- Joins two servos of a snake robot: it is fixed to the rear of a yaw servo and carries the pitch joint behind it.
- Datum: the yaw axis at the servo's mid-height; x to the rear, y to the right, z up.
- Yaw servo: 28.5 mm wide, 34 mm high, ends at x = 35.25 with 2.5 mm chamfers on its upright corners. M2.5 threads in both flanks at x = 28, z = ±6, usable for 3 mm. Cable sockets in the flanks reach back to x = 23.5.
- Pitch axis: along y at x = 55. Horn face at y = 19, idler face at y = −19; both 20.5 mm across and 3 mm thick, with eight M2 threads on a 16 mm circle, usable for 2 mm.
- The pitch servo is 34 mm wide between them and turns ±90°.
- Wheel arms pass the pitch axis at y = ±24.
- Torque: 4.6 N m, all through the horn.
- The underside slides forward over square step edges.
- 18 a year, used indoors.

The stall torque has to pass from one disc into a smooth servo case, so I wrap the case instead of relying on screws alone. A collar from x = 24, just behind the sockets, encloses the servo's last 11 mm. It stops on the chamfered corners and is held by four M2.5 screws.

Two 4 mm cheeks run back to the pitch axis. Their outer faces at y = ±23.1 stay 0.9 mm inside the wheel arms. Each has 0.1 mm of play over its disc, and a cradle inside it stops the disc on the axis. Eight screws on the horn share 4.6 N m at 72 N each; the idler needs only four. All their heads are sunk 2 mm.

A 25° ramp under the collar's front edge lifts it over a step's edge.

It is filament-printed in PETG on its back, so that the beads run along the cheeks and the ramp lies on top. The screw holes are drilled to size.

The part in CadQuery (millimetres):

```python
"""Pitch fork. A collar round the rear of a yaw servo, with two cheeks for the next pitch servo."""

from math import cos, radians, sin, sqrt, tan
import cadquery as cq

YAW_TO_PITCH = 55
LEFT, RIGHT = -1, 1
SERVO_L, SERVO_W, SERVO_T, SERVO_NOSE, SERVO_CORNER = 46.5, 28.5, 34, 11.25, 2.5
SERVO_END, SERVO_SIDE, SERVO_FACE = SERVO_L - SERVO_NOSE, SERVO_W / 2, SERVO_T / 2
MOUNT_REAR = 28
MOUNT_HALF = 6
HORN_D = 20.5
HORN_FACE = 19
HORN_PCD = 16
WALL = 3.2
LEAD_IN = 0.5
M2_CLEAR = 2.2
M25_CLEAR = 2.7
CHEEK_R, CHEEK_T, CHEEK_BORE = 11.5, 4, 8.5
FORK_PLAY = 0.1  # a side, over horn and idler; the cheeks spring shut under their screws
CHEEK_INNER = HORN_FACE + FORK_PLAY
CHEEK_FACE = CHEEK_INNER + CHEEK_T
CRADLE_R, CRADLE_INNER = HORN_D / 2 + FORK_PLAY, SERVO_FACE + 0.5  # inside each cheek, it stops horn or idler on the axis
CRADLE_HALF, CRADLE_SHORT = 9, 6.5
HORN_SINK_D, HORN_SINK = 4.2, 2  # the heads lie flush, clear of the wheel arms
HORN_SCREWS = [(HORN_PCD / 2 * cos(radians(a)), HORN_PCD / 2 * sin(radians(a))) for a in range(0, 360, 45)]
IDLER_SCREWS = HORN_SCREWS[::2]  # the idler carries no torque
FOOT_FRONT = 24
RAMP_FROM = 31
FOOT_HOLES, FOOT_TOP = (-MOUNT_HALF, MOUNT_HALF), SERVO_SIDE + WALL
COLLAR_HALF, COLLAR_PLAY, COLLAR_SIDE_PLAY, COLLAR_CORNER = 20.5, 0.3, 0.1, 1
FLARE_TO, FLARE_INNER, GUSSET = 36.5, 38, 3
BELLY_RAMP = 25  # degrees: the collar rides up on the step's edge


def side_of(side, x, distance):
    """A workplane at x, that distance out from the middle, with z pointing out of that side."""
    return cq.Workplane(cq.Plane(origin=(x, side * distance, 0), xDir=(1, 0, 0), normal=(0, side, 0)))


def cradle_outline(plane, root, axis):
    """The pad inside a cheek, from its root to the arc that horn or idler is pushed against."""
    end, lip = axis - CRADLE_SHORT, sqrt(CRADLE_R**2 - CRADLE_SHORT**2)
    return (
        plane.moveTo(root, -CRADLE_HALF)
        .lineTo(end, -CRADLE_HALF)
        .lineTo(end, -lip)
        .threePointArc((axis - CRADLE_R, 0), (end, lip))
        .lineTo(end, CRADLE_HALF)
        .lineTo(root, CRADLE_HALF)
        .close()
    )


outer, inner, tip = FOOT_TOP, SERVO_SIDE + COLLAR_SIDE_PLAY, YAW_TO_PITCH + CHEEK_R

cheeks = (
    cq.Workplane("XY")
    .polyline([(RAMP_FROM, SERVO_SIDE), (SERVO_END, SERVO_SIDE), (SERVO_END, outer - 1), (FLARE_INNER, CHEEK_INNER),
               (tip - 2 * LEAD_IN, CHEEK_INNER), (tip, CHEEK_INNER + LEAD_IN), (tip, CHEEK_FACE), (FLARE_TO, CHEEK_FACE),
               (RAMP_FROM, outer)])
    .close()
    .extrude(COLLAR_HALF, both=True)
    .mirror("XZ", union=True)
)
cheek_profile = (
    cq.Workplane("XZ")
    .moveTo(RAMP_FROM, -CHEEK_R - GUSSET)
    .lineTo(SERVO_END, -CHEEK_R - GUSSET)
    .lineTo(SERVO_END + GUSSET, -CHEEK_R)
    .lineTo(YAW_TO_PITCH, -CHEEK_R)
    .threePointArc((tip, 0), (YAW_TO_PITCH, CHEEK_R))
    .lineTo(SERVO_END + GUSSET, CHEEK_R)
    .lineTo(SERVO_END, CHEEK_R + GUSSET)
    .lineTo(RAMP_FROM, CHEEK_R + GUSSET)
    .close()
    .extrude(CHEEK_FACE, both=True)
)
collar = (
    cq.Workplane("YZ", origin=(FOOT_FRONT, 0, 0))
    .rect(2 * outer, 2 * COLLAR_HALF)
    .extrude(SERVO_END - FOOT_FRONT)
    .edges("|X")
    .fillet(COLLAR_CORNER)
)

# the pocket stops on the servo's chamfered corners
half = [(FOOT_FRONT, inner + LEAD_IN), (FOOT_FRONT + LEAD_IN, inner),
        (SERVO_END - SERVO_CORNER - COLLAR_SIDE_PLAY, inner), (SERVO_END - 1, SERVO_SIDE - SERVO_CORNER + 1),
        (SERVO_END, SERVO_SIDE - SERVO_CORNER + 1)]
pocket = (
    cq.Workplane("XY")
    .polyline([(x, -y) for x, y in half] + half[::-1])
    .close()
    .extrude(SERVO_FACE + COLLAR_PLAY, both=True)
)

# the ramp under the collar
rise = COLLAR_HALF - SERVO_FACE - COLLAR_PLAY
ramp = (
    cq.Workplane("XZ")
    .polyline([(FOOT_FRONT, -COLLAR_HALF), (FOOT_FRONT + rise / tan(radians(BELLY_RAMP)), -COLLAR_HALF),
               (FOOT_FRONT, rise - COLLAR_HALF)])
    .close()
    .extrude(outer, both=True)
)

fork = cheeks.intersect(cheek_profile).union(collar).cut(pocket).cut(ramp)
for side, screws in ((LEFT, IDLER_SCREWS), (RIGHT, HORN_SCREWS)):
    cradle = cradle_outline(side_of(side, 0, CRADLE_INNER), SERVO_END, YAW_TO_PITCH)
    fork = fork.union(cradle.extrude(CHEEK_INNER - CRADLE_INNER))
    fork = (
        fork.copyWorkplane(side_of(side, MOUNT_REAR, outer))
        .pushPoints([(0, z) for z in FOOT_HOLES])
        .hole(M25_CLEAR, WALL)
    )
    fork = (
        fork.copyWorkplane(side_of(side, YAW_TO_PITCH, CHEEK_FACE))
        .pushPoints([(0, 0)])
        .hole(CHEEK_BORE, CHEEK_T)
    )
    fork = (
        fork.copyWorkplane(side_of(side, YAW_TO_PITCH, CHEEK_FACE))
        .pushPoints(screws)
        .cboreHole(M2_CLEAR, HORN_SINK_D, HORN_SINK, CHEEK_T)
    )

result = fork
```
